- Turns the OPEN/SHUT indicator under the clear dome of a switch box. It stays in the lid when the lid is lifted off.
- Datum: the lid's joint face, heights upward.
- Lid: two 12 mm bushes, whose flanges end at 26 and 52 mm, with an O-ring, 12 x 1.25 mm in a 14 mm bore, halfway between. The shaft is pushed in from above.
- Switch shaft below: its top is at 22 mm, with a slot 4 mm wide and 6 mm deep that opens to 6 mm at the mouth. It drives through 90°.
- Indicator: a light plastic shell, pressed on from above. Its hub has a D-shaped bore, 11.88 mm across, with the flat 4.74 mm from the axis, and must come to rest with its foot at 70 mm.
- A fixed mask closes the space at 76.9 mm.
- The box is flameproof, for places with vapour.
- The only load is friction. 2,000 a year are needed.

The lid must lift off without disturbing anything below, so this shaft only drops into the one beneath it. It is turned from stainless 303, 11.96 mm across and 58 mm long, and milled at both ends.

- **Tang:** 3.7 mm thick, in a 4 mm slot. It goes 5 mm deep and stops 1 mm above the floor, so the lid closes on its joint and not on the shaft. The play lets the indicator lag by about 0.3 / 12 = 1.4°, which nobody sees.
- **Lead-ins:** the tang goes through the O-ring first. Cones at its tip and at its shoulders, 0.4 mm deep, keep both from cutting the rubber.
- **Clip grooves:** one outside each bush flange, so the shaft can't fall out of the lid. The lower one also goes through the O-ring, which swells 1.25 - (14 - 11.96) / 2 = 0.23 mm into it, and square edges could cut the rubber. Both its edges are therefore rounded to 0.3 mm, which still leaves the clip (11.96 - 9) / 2 - 0.3 = 1.18 mm of flat wall.
- **Flat:** on the top 5 mm only. Its lower end, at 70 mm, stops the indicator at the right height.

CAD program (FreeCAD, mm):

```python
"""Indicator shaft. The rotor is pressed down to the end of its flat."""

import FreeCAD as App
import Part
from FreeCAD import Vector

UP = Vector(0, 0, 1)
PLAY = 0.04
TANG_LEAD = (0.4, 1.2)
SLOT = 4
BOX_HUB = (21, -37, -13)  # the switch shaft's hub in the box's base: diameter, foot, top
LID_H = 51
LID_SEAT_DEPTH = BOX_HUB[2] - BOX_HUB[1]  # the lid's bore for its bushes is as long as that hub
SWITCH_SHAFT_D, SHAFT_FLAT, SHAFT_TOP, E_CLIP = 12, 4.8, 22, (9, 18.5, 1.1)
COUPLING = 6
COUPLING_PLAY = 0.3
TANG_WAIST = COUPLING - 0.1  # a second lead-in takes the O-ring over the tang's shoulders
ROTOR_Z, ROTOR_HUB, INDICATOR_TOP = LID_H + 0.6, 18.4, 75
LID_CLIP_HEIGHTS = (LID_H - LID_SEAT_DEPTH - 1.1 - E_CLIP[2], LID_H + 1)
GROOVE_ROUND = 0.3  # on the lower clip groove, which passes through the O-ring


def turn(points):
    """Revolves corners (radius, height) about z."""
    corners = [Vector(0, r, z) for r, z in points]
    face = Part.Face(Part.makePolygon(corners + corners[:1]))
    return face.revolve(Vector(0, 0, 0), UP, 360)


def groove(r, start, width, depth):
    return turn([(r - depth, start), (r + 1, start), (r + 1, start + width), (r - depth, start + width)])


def flats(across, start, end, sides=4):
    """Two or four flats on a shaft."""
    box = Part.makeBox(10, 40, end - start, Vector(across / 2, -20, start))
    return [box.rotated(Vector(0, 0, 0), UP, 90 + i * 360 / sides) for i in range(sides)]


def ring_lead(r, start, cone, waist=0):
    """Of a shaft that is pushed through an O-ring: the cone at its foot, and a second one that far up."""
    depth, length = cone
    again = [(r, start + waist - length), (r - depth, start + waist), (r, start + waist + length)] if waist else []
    return [(r - depth, start), (r, start + length), *again]


def led_rod(d, start, end, cone, waist=0):
    return turn([(0, start), *ring_lead(d / 2, start, cone, waist), (d / 2, end - 0.5), (d / 2 - 0.5, end), (0, end)])


def flat_and_grooves(start, clips):
    """Cutters for the indicator's flat and the clip grooves."""
    flat = Part.makeBox(10, 2 * SWITCH_SHAFT_D, INDICATOR_TOP - start, Vector(SHAFT_FLAT, -SWITCH_SHAFT_D, start))
    return [flat] + [
        groove(SWITCH_SHAFT_D / 2, z, E_CLIP[2] + 0.05, (SWITCH_SHAFT_D - E_CLIP[0]) / 2) for z in clips
    ]


def round_groove(piece, start, radius):
    """Rounds both outer edges of the clip groove that starts at that height."""
    circles = [edge for edge in piece.Edges if isinstance(edge.Curve, Part.Circle)]
    mouth = [
        edge for edge in circles
        if edge.Curve.Radius > E_CLIP[0] / 2 + 0.1 and start - 0.01 < edge.Curve.Center.z < start + E_CLIP[2] + 0.06
    ]
    return piece.makeFillet(radius, mouth)


foot = SHAFT_TOP - COUPLING + 1
shaft = led_rod(SWITCH_SHAFT_D - PLAY, foot, INDICATOR_TOP, TANG_LEAD, TANG_WAIST)
for tool in flats(SLOT - COUPLING_PLAY, foot, foot + COUPLING, 2):
    shaft = shaft.cut(tool)
for tool in flat_and_grooves(ROTOR_Z + ROTOR_HUB, LID_CLIP_HEIGHTS):
    shaft = shaft.cut(tool)
shaft = round_groove(shaft, LID_CLIP_HEIGHTS[0], GROOVE_ROUND)

result = shaft.removeSplitter()
Part.show(result)
```
